Behind the base motor of a welding arm, the turret is an open tub with a cable junction in it. A lid keeps spatter and dropped tools out, and comes off for service.

- Datum: centre of the tub's round wall, 29 mm behind the turning axis. Angles start straight ahead and run anticlockwise, seen from above.
- Wall: outer radius 190 mm, 13 mm thick, with a flat top.
- Threads: four M5 on a radius of 183.5 mm, at 122°, 160°, 200° and 232°.
- The junction box ends 6 mm below the wall's top.
- The motor's rear face is 65 mm behind the turning axis. Its leads rise between motor and lid and need 30 mm there.
- The lid must be earthed through its screws.
- The maker's tumbler takes parts up to 300 mm.
- Quantity: 600 a year.

Only the rear of the tub can be covered, since the motor and its leads fill the rest. The lid is a segment of a 380 mm disc, flush with the wall outside, and its straight edge runs 100 mm behind the turning axis. That leaves 35 mm for the leads.

It is flat, so laser-cut mild steel serves, 2 mm thick. It carries no load beyond a dropped tool. The four 5.5 mm holes lie over the middle of the wall, and the two front corners are rounded to 6 mm for hands that reach in.

Paint would insulate it. Zinc plating with a black passivation conducts, so the screws can earth the lid without a lead of its own. Their threads also carry thread locker, so the resistance must be measured. The straight edge is about 334 mm long between its rounded corners, too long for the tumbler, so the edges are deburred by hand before plating.

The part in OpenSCAD (millimetres):

```openscad
// Turret lid. The origin is on the turning axis, 29 mm ahead of the wall's centre, and level with the lid's underside; x points straight ahead and z up.

$fn = 96;

CLEARANCE = 5.5;  // M5

TUB_R = 190;
TUB_BACK = -219;
TUB_WALL = 13;
LID_T = 2;
LID_EDGE = -100;
LID_CORNER = 6;
LID_SCREWS = [122, 160, 200, 232];  // angles round the tub's centre

module lid_outline() {
    offset(r = LID_CORNER)
        offset(delta = -LID_CORNER)
            difference() {
                translate([TUB_BACK + TUB_R, 0])
                    circle(r = TUB_R, $fn = 360);
                translate([LID_EDGE, -TUB_R - 1])
                    square([2 * TUB_R, 2 * TUB_R + 2]);
            }
}

module screw_holes() {
    translate([TUB_BACK + TUB_R, 0])
        for (start = LID_SCREWS)
            rotate(start)
                translate([TUB_R - TUB_WALL / 2, 0])
                    circle(d = CLEARANCE);
}

module lid() {
    linear_extrude(height = LID_T)
        difference() {
            lid_outline();
            screw_holes();
        }
}

lid();
```
